The moving contact of a vacuum interrupter sits on a copper stem, sealed by a thin metal bellows. The stem needs a guide that keeps it straight and stops it from twisting the bellows.

Sizes in mm; height from the outer face of the end cup, positive into the interrupter.
- The cup is 1.2 thick. Its hole is 34 across, with two opposite notches 6 wide that measure 37.4 over their ends.
- Above the cup, the bellows leaves a bore of 38.
- The stem is 27.94 across, with a flat 13 from its axis. In every position the flat reaches at least height 28.
- The stem moves 11, at about 1 m/s, for 10,000 operations without grease.
- The guide goes in from below, when the interrupter is already brazed and cast in resin. There is no access from above.
- It works in air, outside the vacuum.
- 4500 a year, three in each breaker.

With access from one side only, the guide has to lock itself in, so I mould it from PA6 with snap arms. Nylon also slides dry on copper.

Four arms spring in by 0.6 as they pass the cup's hole, then catch behind its edge with 0.1 of play. They are 11.7 long and 1.8 thick at the root, so the strain is 1.5 x 1.8 x 0.6 / 11.7² = 1.2%, which PA6 takes. Windows through the flange let the mould's core form the arms' undersides, so the tool needs no slides.

- **Flange 48 across, 2.5 thick:** it rests on the cup and covers the notches.
- **Two keys, 5.9 wide:** they sit in the notches and pass any twist into the cup.
- **D-shaped bore:** it holds the stem by its flat. It is 28.2 at the flange and opens slightly upward as mould draft.
- **Height 22:** a long guide limits tilt, and this one stays below the end of the stem's flat. Its body is 2 clear of the bellows and the arms' tips 1.4. The keys come closest: they stand 1.3 above the cup, and their corners are 0.3 clear.

The part in CadQuery (millimetres):

```python
"""Stem guide. Four arms snap over the end cup's edge and hold its flange against the cup, with two keys in the cup's notches."""

import math

import cadquery as cq

END_PLAY = 0.1
END_CUP_T = 1.2
END_CUP_HOLE = 34
GUIDE_KEY = (6, 37.4)
GUIDE_SEAT, GUIDE_H, GUIDE_DRAFT, GUIDE_FLANGE = END_CUP_HOLE / 2 - 0.05, 22, 0.6, (48, 2.5)
SNAP_W, SNAP_SLOT, SNAP_ROOT, SNAP_BITE, SNAP_T = 6, 1, 13, 0.6, (1.4, 1.8)  # the stem guide's arms; their thickness at tip and root
STEM_D = 28
STEM_FLAT = (13, 385)


def pad(wide, high, radius):
    return cq.Sketch().rect(wide, high).vertices().fillet(radius)


def turned(*profile):
    """Revolves a profile in (radius, z)."""
    return cq.Workplane("XZ").polyline(profile).close().revolve(360, (0, 0), (0, 1))


def snap_face(z):
    """The point (radius, z) on the slanted outside of the stem guide's snap arms."""
    tip, root = END_CUP_HOLE / 2 + SNAP_BITE, GUIDE_SEAT - GUIDE_DRAFT * SNAP_ROOT / GUIDE_H
    return root + (tip - root) * (SNAP_ROOT - z) / (SNAP_ROOT - END_CUP_T - END_PLAY), z


def snap_quarters(profile, low_w, high_w):
    """Four diagonal slices of a ring, that wide under the guide's flange and at the arms' root."""
    bar = (
        cq.Workplane("XY", origin=(0, 0, -GUIDE_FLANGE[1]))
        .rect(low_w, GUIDE_FLANGE[0])
        .workplane(offset=GUIDE_FLANGE[1] + SNAP_ROOT)
        .rect(high_w, GUIDE_FLANGE[0])
        .loft(ruled=True)
        .rotate((0, 0, 0), (0, 0, 1), 45)
    )
    cross = bar.union(bar.rotate((0, 0, 0), (0, 0, 1), 90))
    return cross.intersect(turned(*profile))


def snap_windows():
    low, wide = -GUIDE_FLANGE[1], SNAP_W + 2 * SNAP_SLOT
    return snap_quarters([(0, low), snap_face(low), snap_face(SNAP_ROOT), (0, SNAP_ROOT)], wide + GUIDE_DRAFT, wide)


(key_w, key_l), rim, flange, tip, root = GUIDE_KEY, GUIDE_FLANGE[0] / 2, GUIDE_FLANGE[1], snap_face(END_CUP_T + END_PLAY), snap_face(SNAP_ROOT)
windows = snap_windows()
arms = snap_quarters([(tip[0] - SNAP_T[0], tip[1]), tip, root, (root[0] - SNAP_T[1], root[1])], SNAP_W - GUIDE_DRAFT, SNAP_W)


def bore(play, z):
    """The stem's outline, a circle with one flat, at height z."""
    radius, flat = STEM_D / 2 + play, STEM_FLAT[0] + play
    half = math.sqrt(radius**2 - flat**2)
    return (
        cq.Workplane("XY", origin=(0, 0, z))
        .moveTo(flat, half)
        .threePointArc((-radius, 0), (flat, -half))
        .close()
        .val()
    )


keys = (
    cq.Workplane("XY")
    .placeSketch(
        pad(key_w - 0.1, key_l - 0.2, 0.8).moved(cq.Location(cq.Vector(0, 0, -1))),
        pad(key_w - 0.3, key_l - 0.4, 0.8).moved(cq.Location(cq.Vector(0, 0, flange))),
    )
    .loft(ruled=True)
)
stem = cq.Workplane(obj=cq.Solid.makeLoft([bore(0.1, -flange), bore(0.32, GUIDE_H)], True))

guide = (
    turned((0, -flange), (rim, -flange), (rim - 0.1, 0), (GUIDE_SEAT, 0), (GUIDE_SEAT - GUIDE_DRAFT, GUIDE_H), (0, GUIDE_H))
    .union(keys)
    .cut(stem)
    .cut(windows)
    .union(arms)
)

result = guide
```
